In an air gripper, a piston pulls a stem that works two levers. This plug closes the bore between piston and levers. Datum: the plug's inner face; z forward along the axis.

- Bore: 20 mm up to z 5.5, widening to 21.1 mm at z 7 as a lead-in for the O-ring, then 22.5 mm.
- Stem: 5.94 mm, sliding 4.3 mm, with a spool head 11 mm in diameter ahead of the plug.
- Levers: 7 mm thick, reaching the spool from both sides, anywhere ahead of z 10.
- A flat guide head closes the housing at z 18 and is the only thing that can hold the plug in. It is open on the axis, with a 12 mm hole and a window 32 × 8 mm, long side along the levers.
- Air: 0.5 MPa on the inner face, 143 N forward.
- Seals: O-rings 16 × 2 on the outside, 6 × 1.5 on the stem.
- The piston stops against the inner face, pushing forward with 157 N while the air on that face is vented.
- 20 a year.

Up to 157 N has to reach the guide head past a moving spool and two levers. I extend the plug forward as a tube, 16 mm outside and 12 mm inside, so the 11 mm spool runs within it. A slot 7.4 mm wide and 9 mm deep across the tube lets the levers in. About 57 mm² of wall remains, loaded to 2.8 MPa. No retaining ring is needed.

The part is turned in aluminium 6061-T6, with only the slot milled. The sealing body is 19.94 mm in diameter and 7.1 mm long. Its outer groove has a 16.8 mm root, which squeezes the 2 mm cord to 1.6 mm. The stem's groove, 8.4 mm in diameter, squeezes 1.5 mm to 1.23.

A flange, 22.3 mm in diameter and 1.3 mm thick, stops the plug on the bore's step if the moving stem drags it back. It has 0.1 mm of float, so the tube can meet the guide head.

The model, in build123d:

```python
"""Large gland."""

from types import SimpleNamespace
from build123d import *

LEAD_IN = 0.3
PLAY = 0.06
LARGE = SimpleNamespace(name="Large", length=53, width=42, height=28, guide_t=10, guide_w=50, plate_h=20, ports=((6, 9.5), (-6, 25.5)), jaw_h=10, finger=(0, 8), jaw_l=28.5,
                        bore=20, mouth=22.5, magnet=18, travel=5, hub=11, floor=8, mount=14, guide_screw=(16, 10.5), guide_pin=(7, 11.5), foot=(-7.5, 11.5), flange=15, jaw_screws=(16.5, 24.5))
SEAT_DEPTH = 18
MOUTH_DEPTH = 11
GLAND_FLOAT, GLAND_SEAL_Z, GLAND_FLANGE, SKIRT_D, SKIRT_BORE, SKIRT_SLOT = 0.1, 2.5, 1.3, 16, 12, (7.4, 9)
PLUG_L = SEAT_DEPTH - MOUTH_DEPTH + GLAND_FLOAT
STEM_D = 6
CORD_GROOVE = 2.65
CORD_DEPTH = 1.6
STEM_GROOVE = 2
STEM_GROOVE_D = 8.4
UP = (Align.CENTER, Align.CENTER, Align.MIN)
DOWN = (Align.CENTER, Align.CENTER, Align.MAX)
CUT = Mode.SUBTRACT


def lead_in(d):
    Cone(d / 2, d / 2 + LEAD_IN, LEAD_IN, align=DOWN, mode=CUT)


def box_between(x, y, z, mode=Mode.ADD):
    with Locations((sum(x) / 2, sum(y) / 2, sum(z) / 2)):
        Box(abs(x[1] - x[0]), abs(y[1] - y[0]), abs(z[1] - z[0]), mode=mode)


def disc(d, z0, z1, mode=Mode.ADD):
    with Locations((0, 0, z0)):
        Cylinder(d / 2, z1 - z0, align=UP, mode=mode)


def ring_groove(root, middle, width):
    disc(2 * root, middle - width / 2, middle + width / 2, CUT)
    disc(root, middle - width / 2, middle + width / 2)


def both(size):
    return -size / 2, size / 2


def ends(part):
    rims = part.edges().filter_by(GeomType.CIRCLE).group_by(Axis.Z)
    return rims[0] + rims[-1]


g = LARGE

with BuildPart() as plug:
    disc(g.bore - PLAY, 0, PLUG_L)
    ring_groove(g.bore - 2 * CORD_DEPTH, GLAND_SEAL_Z, CORD_GROOVE)
    disc(g.mouth - 2 * GLAND_FLOAT, PLUG_L, PLUG_L + GLAND_FLANGE)
    disc(SKIRT_D, PLUG_L, SEAT_DEPTH)
    disc(STEM_D, 0, PLUG_L, CUT)
    disc(SKIRT_BORE, PLUG_L, SEAT_DEPTH, CUT)
    chamfer(ends(plug), LEAD_IN)
    with Locations((0, 0, PLUG_L)):
        lead_in(STEM_D)
    disc(STEM_GROOVE_D, (PLUG_L - STEM_GROOVE) / 2, (PLUG_L + STEM_GROOVE) / 2, CUT)
    box_between(both(g.mouth), both(SKIRT_SLOT[0]), (SEAT_DEPTH - SKIRT_SLOT[1], SEAT_DEPTH), CUT)

result = plug.part
```
